A travelling welding machine is fed by an energy chain, 110 mm wide and 22 mm high, that lies on the steel floor of its track. We need the channel that guides and shields the chain's lower run. The upper run sinks and glides on the lower one; in the first two lengths, where no lower run lies, it glides on a shelf, 142 mm wide, that is welded between the walls with its top 24 mm above the floor. Six lengths, end to end, cover 8,508 mm; five are this part. From the middle of each length, the floor has M6 threads at -605, -135 and +335 mm along, lying alternately 61 mm right, left and right of the centre line. The chain's fixed end needs two M6 screws at -655 mm, 43 mm each side. The carriage's underside passes 123 mm above the floor, and its tunnel is 150 mm wide. Grinding dust and spatter fall in. Our brake folds up to 1.5 m. We build 200 a year.

The channel only guides and shields, so 2 mm DC01 sheet is enough, laser-cut, folded twice and painted. Dividing 8,508 mm by six gives 1,418 mm, which the brake takes.

It is 146 mm wide over its walls, inside the 150 mm tunnel's width, and 142 inside. That leaves 16 mm on each side of the chain, and the floor screws must stay out of this room: at 61 mm their button heads, 3.3 mm high, would be only 0.75 mm from the links of a centred chain, and a chain that wanders further would land on them. So the three slots lie 83 mm from the centre line, each in a tab, 30 mm wide, that is cut free of the wall and stays flat on the floor, reaching 18 mm outside, when the wall is folded; the brake's punch and die are set with a gap of 35 mm at each tab. The heads stand 4.75 mm outside the wall. Over the tabs the channel is 182 mm wide, but there it is less than 6 mm high with its screws, far below the carriage. The opening that a tab leaves in the wall ends 23 mm above the floor, just below the upper run, which glides at 24 mm. The slots do not meet the floor's M6 threads where these lie now, at 61 mm: before the part is made, the floor's designer must move them to 83 mm from the centre line, and the sixth length's designer must give it the same tabs. The walls are 50 mm high: more than twice the lower run's height, so that they also guide the upper run, which reaches 46 mm where it glides, and far below the carriage.

The three floor holes are slots, 12 mm long and 6.6 wide, lying along the track. They take up the length errors that add up over six pieces. The two round holes for the chain's fixed end are cut in all five, although only one length uses them, so that any trough fits any of the five places.

CAD program (FreeCAD, mm):

```python
"""Trough."""

import math
import FreeCAD as App
import Part
from FreeCAD import Vector

SIDES = (-1, 1)
SHEET = 2
CLEAR = {3: 3.4, 4: 4.5, 5: 5.5, 6: 6.6, 8: 9, 10: 11, 12: 13.5, 16: 17.5, 20: 22}
TROUGH_W, TROUGH_H, TROUGH_START = 146, 50, -3005
TROUGH_L = 1418  # folded in lengths that the brake takes
TROUGH_SCREW_PITCH, TROUGH_SCREW_MID = 470, -135  # its screws fall between the cross members
TAB_W, TAB_REACH, TAB_ROOT = 30, 18, 6  # a flat tab for each floor screw; it reaches so far outside the wall's face, and starts so far inside, behind the fold
TAB_SLIT, TAB_WINDOW = 2, 23  # beside each tab, and the height of the opening that it leaves in the wall
CHAIN_TAB = (30, 3)
X_CHAIN_W, X_CHAIN_FIXED = 110, 3050  # the fixed run's length is from the bow's centre
X_BOW_Y = 2950


def row(count, pitch, middle=0):
    return [middle + (k - (count - 1) / 2) * pitch for k in range(count)]


def bore(d, z0, z1, places):
    return [Part.makeCylinder(d / 2, z1 - z0, p + Vector(0, 0, z0)) for p in places]


def slots(places, length, width, depth):
    """Slots along the y of these places."""
    r, h = width / 2, (length - width) / 2
    outline = Part.Wire([
        Part.LineSegment(Vector(r, -h, -depth), Vector(r, h, -depth)).toShape(),
        Part.Arc(Vector(r, h, -depth), Vector(0, h + r, -depth), Vector(-r, h, -depth)).toShape(),
        Part.LineSegment(Vector(-r, h, -depth), Vector(-r, -h, -depth)).toShape(),
        Part.Arc(Vector(-r, -h, -depth), Vector(0, -h - r, -depth), Vector(r, -h, -depth)).toShape(),
    ])
    slot = Part.Face(outline).extrude(Vector(0, 0, 2 * depth))
    return [slot.translated(p) for p in places]


def fold_radius(t):
    return t if t < 3 else 1.5 * t


def block(half_width, z, r):
    """A block as long and as high as the trough, with its two lower long edges rounded."""
    box = Part.makeBox(2 * half_width, TROUGH_L, TROUGH_H - z, Vector(-half_width, -TROUGH_L / 2, z))
    edges = [e for e in box.Edges if abs(e.Length - TROUGH_L) < 0.01 and abs(e.CenterOfMass.z - z) < 0.01]
    return box.makeFillet(r, edges)


def tab_holes(start):
    """Where the screws go through the floor at the chain's fixed end."""
    y = X_BOW_Y - X_CHAIN_FIXED - CHAIN_TAB[0] / 2 - start
    return [Vector(s * (X_CHAIN_W / 2 - 12), y, 0) for s in SIDES]


TROUGH_HOLES = [Vector((TROUGH_W / 2 + 10) * (-1) ** k, y, SHEET) for k, y in enumerate(row(3, TROUGH_SCREW_PITCH, TROUGH_SCREW_MID))]
X_CHAIN_HOLES = tab_holes(TROUGH_START + 2.5 * TROUGH_L)

w = TROUGH_W / 2
r = fold_radius(SHEET)
trough = block(w, 0, r + SHEET).cut(block(w - SHEET, SHEET, r))

windows, tabs = [], []
for hole in TROUGH_HOLES:  # the tabs, outside the chain's room
    s = math.copysign(1, hole.x)
    slit_w = TAB_W + 2 * TAB_SLIT
    windows.append(Part.makeBox(2 * TAB_ROOT, slit_w, 2 * TAB_WINDOW, Vector(s * w - TAB_ROOT, hole.y - slit_w / 2, -TAB_WINDOW)))
    tab_l = TAB_REACH + TAB_ROOT
    middle = s * (w + (TAB_REACH - TAB_ROOT) / 2)
    tabs.append(Part.makeBox(tab_l, TAB_W, SHEET, Vector(middle - tab_l / 2, hole.y - TAB_W / 2, 0)))

trough = trough.cut(windows).multiFuse(tabs).removeSplitter()
trough = trough.cut(slots(TROUGH_HOLES, 12, CLEAR[6], 5) + bore(CLEAR[6], -1, SHEET + 1, X_CHAIN_HOLES))

result = trough
Part.show(result)
```
